The column that joins a gripper to a robot's wrist. Heights count from its lower seat, angles from +X.
- Below: a socket Ø34, 5 mm deep, with four M5 threads on a 17 mm circle at 45° and its quarters. A 4 mm pin stands 4 mm out of the seat at 13 mm along +X.
- Above, at 78.2 mm: a ring Ø63 with a spigot Ø28, 2 mm long. Four M6 screws with 10 mm heads pass upward through flange and ring on a 50 mm circle, at 45° and its quarters. A 6 mm dowel sits at 25 mm along +X.
- It is put in from above, through a 35 mm hole in a cover that is already fitted.
- The M5 screws must be reached from above.
- Worst load: a tilt of 33 N m.
- Light, since the arm carries it. 200 a year.

Everything here is round about one axis, so it is turned from 6061 bar and then drilled from both ends.

The tube is 33.95 mm outside, to slide into the socket, and bored to 28 mm. That bore saves weight, takes the ring's spigot and lets a key reach the four M5 heads on its 6 mm floor. The 3 mm wall is ample: 33,000 N mm / 2,064 mm³ = 16 MPa.

The disc is Ø63 and 4.5 mm thick. A 2.5 mm fillet under it eases the corner and ends at 19.5 mm radius. The M6 heads begin at 20 mm, so one of 3.5 mm would lift them.

The blind hole for the pin is 4.5 mm deep, so the flange rests on its seat and not on the pin. The disc is wider than the cover's hole, which is why the column is a piece of its own, screwed in last.

CAD program (build123d, mm):

```python
"""Flange."""

import math
from build123d import *

HEIGHT = 131.4
CLEAR = {3: 3.4, 4: 4.5, 5: 5.5, 6: 6.6}
GLAND_W = 2
GLAND_DEPTH = 1.25
LEAD_IN = 0.5
RUNNING = 0.05
FOAM_T = 20
FILM_T = 0.25
PLATE_T = 2.66
PLATE_Z = FOAM_T + 2 * FILM_T
BASE_T = 10
BASE_Z = PLATE_Z + PLATE_T
FLOOR_Z = BASE_Z + BASE_T
PEDESTAL_H = 4
FLANGE_D = 63
FLANGE_PCD = 50
PILOT_H = 3
DOWEL_D = 6
RING_T, DISC_T, TUBE_D, TUBE_FILLET = 5, 4.5, 34, 2.5
TUBE_BORE = 28
TUBE_FLOOR = 6
TUBE_PCD = 17
FOOT_SEAT = 8
PIN_D, PIN_L, PIN_AT = 4, 8, 13  # clocks the tube in its foot
FOOT_Z = FLOOR_Z + PEDESTAL_H
TUBE_Z = FOOT_Z + FOOT_SEAT
RING_Z = HEIGHT - PILOT_H - RING_T
TUBE_H = RING_Z - TUBE_Z


def rise(d, z, way=1, chamfer=LEAD_IN):
    """The chamfered edge at z of a diameter that runs on from there in the given way."""
    return [(d - 2 * chamfer, z), (d, z + way * chamfer)]


FLANGE_OUTSIDE = [*rise(TUBE_D - RUNNING, 0), (TUBE_D - RUNNING, TUBE_H - DISC_T), *rise(FLANGE_D, TUBE_H - DISC_T)]
FLANGE_TOP = rise(FLANGE_D, TUBE_H, -1)
FLANGE_BORE = [(TUBE_BORE + 2 * LEAD_IN, TUBE_H), (TUBE_BORE, TUBE_H - LEAD_IN), (TUBE_BORE, TUBE_FLOOR)]


def bolt_circle(pcd):
    return [(pcd / 2 * math.cos(math.radians(a)), pcd / 2 * math.sin(math.radians(a))) for a in (45, 135, 225, 315)]


def half_section(points, glands=(), depth=GLAND_DEPTH):
    """What is revolved about Z: points (diameter, z), less an O-ring groove for each (bore it seals in, z)."""
    with BuildSketch(Plane.XZ) as section:
        with BuildLine():
            Polyline([(d / 2, z) for d, z in points], close=True)
        make_face()
        for bore, z in glands:
            with Locations((bore / 2, z)):
                Rectangle(2 * depth, GLAND_W, mode=Mode.SUBTRACT)
    return section.sketch


with BuildPart() as flange:
    revolve(half_section([(0, 0), *FLANGE_OUTSIDE, *FLANGE_TOP[::-1], *FLANGE_BORE, (0, TUBE_FLOOR)]), Axis.Z)
    under_disc = flange.edges().filter_by(GeomType.CIRCLE).filter_by_position(Axis.Z, TUBE_H - DISC_T - 0.1, TUBE_H - DISC_T + 0.1)
    fillet(under_disc.sort_by(SortBy.RADIUS)[0], TUBE_FILLET)
    with Locations(bolt_circle(FLANGE_PCD)):
        Hole(CLEAR[6] / 2)
    with Locations((FLANGE_PCD / 2, 0)):
        Hole(DOWEL_D / 2)
    with Locations(bolt_circle(TUBE_PCD)):
        Hole(CLEAR[5] / 2)
    with Locations((PIN_AT, 0)):
        Hole(PIN_D / 2 + RUNNING, PIN_L / 2 + 0.5)

result = flange.part
```
